- Two equal covers, one above the other, close the flat sloping tail of a small aircraft. Behind them are batteries and fan-cooled electronics.
- The tail opening is 536 mm wide between two plastic side panels.
- Each cover has four M5 threads in those panels, 560 mm apart across and 220 mm along the slope. The threaded inserts have heads 10 mm across that stand 1 mm proud.
- The covers' centres are 337 mm apart along the slope.
- Warm air must leave: at least 20,000 mm² open in each cover. A 12.5 mm ball must not pass.
- The plastic panels grow in the sun.
- Taken off often by hand, so no sharp edges. No load but air.
- 200 a year.

With hardly any load, a flat sheet is enough: 0.8 mm 5052-H32, cut by laser and painted. It weighs about 0.37 kg. Because it is handled so often, its edges are broken on both faces.

The cover is 584 × 335 mm, so it laps the side panels by 24 mm each and leaves about 2 mm to its neighbour. Its corners have a 20 mm radius.

Twelve slots, 190 × 10 mm in two columns, give about 22,600 mm² and stop the ball. The 18 mm lands between them keep the sheet in one piece to handle.

The screw holes are 6.5 mm. An M5 screw can then shift 0.75 mm any way as the plastic grows. The sheet rests on the inserts' heads, which keeps it 1 mm off the panels, so it needs no recesses.

The model, in CadQuery:

```python
"""Hatch."""

import cadquery as cq

CLEARANCE = {3: 3.4, 4: 4.5, 5: 5.5, 6: 6.6, 8: 9}  # ISO 273 medium
HATCH = (584, 335, 0.8)
HATCH_SCREWS = (560, 220)
HATCH_VENTS = (190, 10, 230, 28, 2, 6)  # slot length and width, pitches, counts

length, width, *pattern = HATCH_VENTS

vents = (
    cq.Workplane("XY")
    .rarray(*pattern)
    .rect(length, width)
    .extrude(HATCH[2])
    .edges("|Z")
    .fillet(4)
)

result = (
    cq.Workplane("XY")
    .box(*HATCH, centered=(True, True, False))
    .edges("|Z")
    .fillet(20)
    .faces(">Z")
    .workplane(origin=(0, 0, 0))
    .rarray(*HATCH_SCREWS, 2, 2)
    .hole(CLEARANCE[5] + 1)
    .cut(vents)
)
```
